The tail of a small combat robot runs on a bought ball castor, and a leg has to hold that castor under the hull. The hull's floor is a 2 mm plate that slopes 10° to the ground, with a 9 mm hole for an M8 screw, whose head bears on a 2 mm washer inside the hull; at that hole its underside is 51.0 mm above the arena floor. The leg stands square to the plate.

The castor has a 15 mm ball, a cup 24 mm in diameter and 12 deep that is pressed in, and a rim 31 across and 2 thick that stays outside, with the ball's centre level with the rim's outer face. The leg carries up to 160 N with an opponent on the tail, and takes knocks from the floor's joints. One a year.

The length follows from the slope. The ball's centre must be 7.5 mm above the ground, so along the leg it lies (51.0 − 7.5) / cos 10° = 44.2 mm below the plate. Less the 2 mm rim, the leg is 42.2 mm long.

The load is small and the knocks are not, so I turn it from HDPE rod, which gives and recovers and also grips a pressed-in cup. At 32 mm diameter it covers the castor's rim and leaves 4 mm of wall round the cup. The seat is bored 23.9 mm, a tenth under the cup, and 12.5 deep, so that the rim seats before the cup bottoms.

The other end is tapped M8 for 24 mm. Threads in soft plastic need length: an M8 x 25 screw engages 21 mm, over two and a half times its diameter. The tapping bore runs right through to the seat, so a stuck castor can be pushed out from above. The ends have 0.5 mm chamfers.

The part in build123d (millimetres):

```python
"""Skid. Carries the tail on the ball castor that is pressed into its foot.
Drawn upside down: z = 0 is the end against the plate, and +z runs down to the foot.
FLOOR_Z and SKID_X place the plate's underside and the hole from the wheels' axis, square to the plate and along it;
with the wheels' radius and the slope they give the hole's 51.0 mm above the ground."""

from math import cos, radians, sin
from build123d import *

ON_END = (Align.CENTER, Align.CENTER, Align.MIN)
LEAD_IN = 0.5
WHEEL_R = 135
NOSE_UP = 10  # it rests on its tail
FLOOR_Z = -34
SKID_X, SKID_D, SKID_THREAD = 291, 32, 24
CASTOR_BALL = 15
CASTOR_CUP = 24
CASTOR_CUP_L = 12
CASTOR_RIM_T = 2
CASTOR_GRIP = 0.1
SKID_L = FLOOR_Z - CASTOR_RIM_T + (WHEEL_R - CASTOR_BALL / 2 - SKID_X * sin(radians(NOSE_UP))) / cos(radians(NOSE_UP))

with BuildPart() as skid:
    Cylinder(SKID_D / 2, SKID_L, align=ON_END)
    with Locations((0, 0, SKID_L)):
        Hole((CASTOR_CUP - CASTOR_GRIP) / 2, CASTOR_CUP_L + 0.5)
    chamfer(skid.edges().group_by(Axis.Z)[0] + skid.edges().group_by(Axis.Z)[-1], LEAD_IN)
    Cylinder(4, SKID_THREAD, align=ON_END, mode=Mode.SUBTRACT)
    Cylinder(3.4, SKID_L, align=ON_END, mode=Mode.SUBTRACT)

result = skid.part
```
